Nitrogen at 120 bar has to get from a filter to a regulator on a spacecraft's frame. Take the regulator's port face as datum, looking along its port. The filter's port face lies 172.5 mm ahead and 126.5 mm to one side, and faces back the opposite way. A 2 mm panel stands between them, from 109 to 111 mm sideways, with a 14 mm wide notch in the plane of the two ports that is open from 25 to 56 mm ahead. Both ports have flareless fittings for 6.35 mm tube: the tube's end stands 12.5 mm off the port face and needs 21 mm of straight. Four pipes a year, vibrated at launch.

Two parallel ports with a sideways offset ask for a flat Z: two right-angle bends in one plane. The only question is where to cross the panel.

From the regulator, 12.5 mm to the tube's end, 21 mm of straight and a 13 mm bend radius put the crossing 46.5 mm ahead. The notch ends at 56 mm, so 6 mm stay free beyond the tube. Crossing any earlier would spoil the straight that the fitting needs.

The legs between bends are then 21 mm at the regulator, 100.5 mm across and 100.5 mm to the filter. The long legs give a little, which helps when the two nuts are drawn up.

The tube is stainless 304 with a 0.7 mm wall. At 120 bar it bears 12 × 2.475/0.7 = 42 MPa. It is bent cold and passivated.

The part in build123d (millimetres):

```python
"""High pressure pipe, drawn in the spacecraft's frame: the regulator's port face is centred on (69, -14, -520),
ahead is +Z, and sideways to the filter is -Y."""

from math import acos, degrees, tan
from build123d import *

FILTER_L = 26
PANEL_Y = 125
BRIDGE_Z = -520
REG_X = 88
REG_PORT = (69, 14)
GAS_BAR_Z = -286
GAS_BAR_H = 24
GAS_LOBE_L = 34
GAS_PORTS = {"far": -28, "near": 0, "valve": 69, "fill": 100}
GAS_EXIT_H = 15.5
PIPE_D, PIPE_WALL, PIPE_BEND, PIPE_STRAIGHT = 6.35, 0.7, 13, 21
STAND_OFF = 1.5
PIPE_SEAT = 12.5
PIPE_TURN = PIPE_SEAT + PIPE_STRAIGHT + PIPE_BEND


def facing(at, out, x_dir=None):
    return Plane(origin=at, x_dir=x_dir, z_dir=out).location


def spot(at, x=0, y=0, z=0):
    return (at * Pos(x, y, z)).position


OVER = Rot(180, 0, 0)
GAS_BAR = facing((0, -PANEL_Y, GAS_BAR_Z), (0, -1, 0), (1, 0, 0))
REG_TURN_Z = BRIDGE_Z + PIPE_TURN
REGULATOR = Pos(REG_X, 0, BRIDGE_Z) * OVER


def bends(corners):
    """For a run of (point, bend radius): where each bend starts and ends, its angle and its radius."""
    out = []
    for (a, _), (b, r), (c, _) in zip(corners, corners[1:], corners[2:]):
        come, go = (b - a).normalized(), (c - b).normalized()
        angle = acos(come.dot(go))
        out.append((b - come * r * tan(angle / 2), b + go * r * tan(angle / 2), come, go, degrees(angle), r))
    return out


def run(*points):
    """A pipe's corners; one without a radius of its own takes the usual bend."""
    return [p if isinstance(p, tuple) else (p, PIPE_BEND) for p in points]


def centre_line(corners):
    with BuildLine(mode=Mode.PRIVATE) as path:
        here = corners[0][0]
        for start, end, come, *_ in bends(corners):
            Line(here, start)
            TangentArc(start, end, tangent=come)
            here = end
        Line(here, corners[-1][0])
    return path.wire()


REG_PORTS = [Pos(REG_PORT[0] - REG_X, s * REG_PORT[1], 0) * OVER for s in (1, -1)]
GAS_BAR_ABOVE = [Pos(GAS_PORTS[p], 0, GAS_BAR_H) for p in ("far", "near", "fill")]
GAS_BAR_EXIT = facing((GAS_PORTS["valve"], -GAS_LOBE_L, GAS_EXIT_H), (0, -1, 0))


def into(at, turn=PIPE_TURN):
    """A pipe's end in the fitting that stands on this port, and the first corner beyond it."""
    return [spot(at, z=PIPE_SEAT), spot(at, z=turn)]


FILTER_PORT = Pos(0, 0, STAND_OFF + FILTER_L)
FAR_ENTRY, NEAR_ENTRY, FILL_ENTRY, GAS_EXIT = [GAS_BAR * at for at in (*GAS_BAR_ABOVE, GAS_BAR_EXIT)]
HIGH_END = into(GAS_EXIT * FILTER_PORT)[0]
HIGH_PIPE = run(HIGH_END, Vector(HIGH_END.X, HIGH_END.Y, REG_TURN_Z), *reversed(into(REGULATOR * REG_PORTS[0])))
corners = HIGH_PIPE
d = PIPE_D
wall = PIPE_WALL

path = centre_line(corners)
with BuildPart() as part:
    with BuildSketch(Plane(origin=corners[0][0], z_dir=corners[1][0] - corners[0][0])):
        Circle(d / 2)
        Circle(d / 2 - wall, mode=Mode.SUBTRACT)
    sweep(path=path)

result = part.part
```
